A small valve traps oil to stop a load when the air supply fails. Its steel poppet needs an end that closes the oil hole without a drip, every time.

Heights count from the seat, with the valve shut:
- Seat: the sharp reamed edge of a 4 mm hole in aluminium. Above it the bore is 6 mm, and oil must pass round the tip when it lifts 2 mm.
- Poppet: stainless steel. Its end is 5 mm in diameter and stands 2.5 mm above the seat, with a 3.0 mm hole 6 mm deep.
- Closing force: about 170 N from a spring.
- Oil: up to 50 bar from either side, 0 to 60 °C.
- The tip must not come off in the flow.
- 300 a year.

Steel on an aluminium edge would need a perfect match, so the tip is the soft partner. I turn it from acetal, which stands oil and beds itself on the edge.

It is a 90° cone, 3 mm across at the end and 5 mm at the top, so the seat's 4 mm edge meets it halfway up. If the edge ever sank to the full 5 mm, 170 N would rest on 7 mm², or 24 MPa, well within what acetal bears. So it stops sinking before that. The 5 mm head leaves half a millimetre all round for the oil.

A shank 3.1 mm in diameter and 5 mm long presses into the poppet's hole, 0.1 mm tight, and a short taper starts it. The head's back sits flat on the poppet's end, so the spring's force goes through the head and never through the shank.

The model, in FreeCAD:

```python
"""Poppet tip."""

import FreeCAD as App
import Part
from FreeCAD import Vector

seat_hole = 4
tip_l = 2.5
tip_shank = (3, 5)

tip_end = tip_l + tip_shank[1]
shank_r = (tip_shank[0] + 0.1) / 2

# (radius, z) along the turned face, closed along the axis
tip_outside = [
    (0, -0.5),
    ((seat_hole - 1) / 2, -0.5),
    ((seat_hole + 1) / 2, 0.5),
    ((seat_hole + 1) / 2, tip_l),
    (shank_r, tip_l),
    (shank_r, tip_end - 0.6),
    ((tip_shank[0] - 0.4) / 2, tip_end),
    (0, tip_end),
]

points = [Vector(r, 0, z) for r, z in tip_outside]
profile = Part.Face(Part.makePolygon(points + points[:1]))
result = profile.revolve(Vector(0, 0, 0), Vector(0, 0, 1), 360)

Part.show(result)
```
